At the front of a laser cutting table there is an open gap between the last cross bar and the end wall. Close it, so that sparks and small cut-outs do not fall in.

Measure from the table's front edge and the machine's centreline. The cross bar is 1,554 long and lies from 2 to 102 in front of the edge. It has M5 threads at ±150 and ±700, 81 in front of the edge. The end wall's inner face is at 160, and its top is level with the bar up to 796 off centre; beyond that it slopes up, to 50 mm higher. On each side, a folded strip at the same level runs from 779 to 830 off centre. Moving bellows begin at 842.

Sheets being loaded slide past 10 mm above the bar, so nothing may stand that high. Someone may rest a tool or a hand there: allow 300 N. The cover must come off for cleaning. We build 150 machines a year.

A flat plate is enough, since it can rest on three edges: the cross bar and the two side strips. It runs from 65 to 158 in front of the table, so it laps 37 mm over the bar and 2 mm stays free at the end wall. At 1,650 long it laps 46 mm onto each strip and keeps 17 mm from the bellows.

The thickness is 3 mm. With 300 N on the free edge, 66 mm from the bar's flat and spread over 100 mm, the bending stress is 300 × 66 / 150 = 132 MPa, just under the yield of DC01. Plate and low M5 button heads together rise less than 6 mm, below the path of the sheets.

Four 5.5 mm holes match the threads. The blank is laser cut with 4 mm corner radii and needs no folding. Its edges are broken before powder coating, because hands and sheets pass over them.

The model, in build123d:

```python
"""Front deck.

Y counts from the table's front edge and is negative in front of it; Z counts from the floor, with the bar's top at 790.
"""

from build123d import *

BED_Y0, BAY, BAYS = -160, 1025, 4  # the end wall's inner face; length and number of the bed's bays
BED_L = BAY * BAYS
BED_Y1 = BED_Y0 + BED_L
CROSS_TOP = 690
CROSS_BORDER = (100, 100, 5)
POST_YS = (BED_Y0 + 110, BAY, 2 * BAY, 3 * BAY, BED_Y1 - 110)
CROSS_BORDER_YS = (-52, 3 * BAY + 52, POST_YS[-1])
BRACKET = 3
BORDER_TOP = CROSS_TOP + CROSS_BORDER[1]
DECK_W = 1650
FRONT_DECK_YS = (BED_Y0 + 2, -65)
HERE, HALF_TURN = Location(), Rot(0, 0, 180)
UP = (0, 0, 1)
CLEAR = {3: 3.4, 4: 4.5, 5: 5.5, 6: 6.6, 8: 9, 10: 11, 14: 14.5, 40: 40.5}


def seats(way, xs, ys, zs):
    """A grid of places that look along way."""
    xs, ys, zs = (v if isinstance(v, (list, tuple)) else [v] for v in (xs, ys, zs))
    return [Plane((x, y, z), z_dir=way).location for x in xs for y in ys for z in zs]


def pair(half, *middles):
    return [middle + way * half for middle in middles or [0] for way in (-1, 1)]


def on(frames, places):
    return [frame * place for frame in (frames if isinstance(frames, list) else [frames]) for place in places]


DECK_SEATS = seats(UP, (-700, -150, 150, 700), 29, BORDER_TOP + BRACKET)
CROSS_BORDERS = [Pos(0, y) * (HALF_TURN if y < 0 else HERE) for y in CROSS_BORDER_YS]
CUT = Mode.SUBTRACT
UNDER_FACE = (Align.CENTER, Align.CENTER, Align.MAX)


def prism(plane, depth, corners, radius=0, mode=Mode.ADD):
    with BuildSketch(plane) as outline:
        Polygon(*corners, align=None)
        if radius:
            fillet(outline.vertices(), radius)
    extrude(outline.sketch, depth, dir=plane.z_dir, mode=mode)


def oblong(us, vs):
    return [(us[0], vs[0]), (us[1], vs[0]), (us[1], vs[1]), (us[0], vs[1])]


def drill(places, d, depth):
    with Locations(*places):
        Cylinder(d / 2, depth, align=UNDER_FACE, mode=CUT)


def clear(places, thread, depth):
    drill(places, CLEAR[thread], depth)


ys = FRONT_DECK_YS
borders = CROSS_BORDERS[:1]

with BuildPart() as part:
    prism(Plane.XY.offset(BORDER_TOP), BRACKET, oblong(pair(DECK_W / 2), ys), 4)
    clear(on(borders, DECK_SEATS), 5, BRACKET)

result = part.part
```
